A robot's waist must turn a full circle and still have a mechanical stop. A pin under the turning part throws a lever on the fixed base from one side to the other, and at the end of the turn drives it against a pad. Design the lever, with its pivot axis as datum.

- Pivot: a level pin of 25 mm diameter.
- The throwing pin is upright, up to 50 mm thick, and its lower end is 147 mm above the pivot. The turning part's underside is at 181 mm.
- The lever leans 20° to either side. There a pad's face lies 27 mm from the pivot axis.
- Behind each pad is an iron cheek, whose edge is 76 mm up the lever. Beyond it there is room to bend by 0.5 rad.
- The slot for the lever is 42 mm deep, and its cast floor is 29 mm below the pivot.
- An overrun brings 5.3 kJ. The lever may be spent by it.
- 300 a year.

This lever is a fuse: it should bend and not break. S355 is ductile and comes as 40 mm plate, which leaves 2 mm of play in the slot. Plasma cuts the outline, and the pivot hole is drilled to 25.5 mm. The cut leaves a hard, grooved skin, and a bend that spreads over 54 mm of length stretches the long sides by 27 x 0.5/54 = 25%. So that no crack starts there, both are cut 1 mm oversize and ground lengthwise to the final width.

The pads fix the width at 54 mm. Bending over the cheek, the section yields fully at 40 x 54²/4 x 345 MPa = 10 kN m. Over 0.5 rad that takes up 5.0 kJ. The last 0.3 kJ must come from the steel's hardening and from friction, so a test has to confirm it.

The tip is 175 mm from the pivot. Leaning, it still overlaps the pin, and upright it passes under the turning part. The lower corners are rounded to 24 mm. They then swing at 28 mm from the pivot and clear the slot's floor by 1 mm, where square corners would reach 35 mm down at full lean and jam. Casting and cutting can use up that 1 mm, so each lever is swung from pad to pad when it is fitted, and ground at its lower end if it rubs.

CAD program (CadQuery, mm):

```python
"""Stop lever."""

import cadquery as cq

LEVER_WIDTH = 54
LEVER_THICK = 40
LEVER_LENGTH = 175
LEVER_PIVOT = 25

result = (
    cq.Workplane("XY", origin=(0, -LEVER_WIDTH / 2, 0))
    .box(LEVER_WIDTH, LEVER_LENGTH + LEVER_WIDTH / 2, LEVER_THICK, centered=(True, False, False))
    .edges("|Z and <Y")
    .fillet(24)
    .edges("|Z and >Y")
    .fillet(4)
    .faces(">Z")
    .workplane(origin=(0, 0, LEVER_THICK))
    .hole(LEVER_PIVOT + 0.5)
)
```
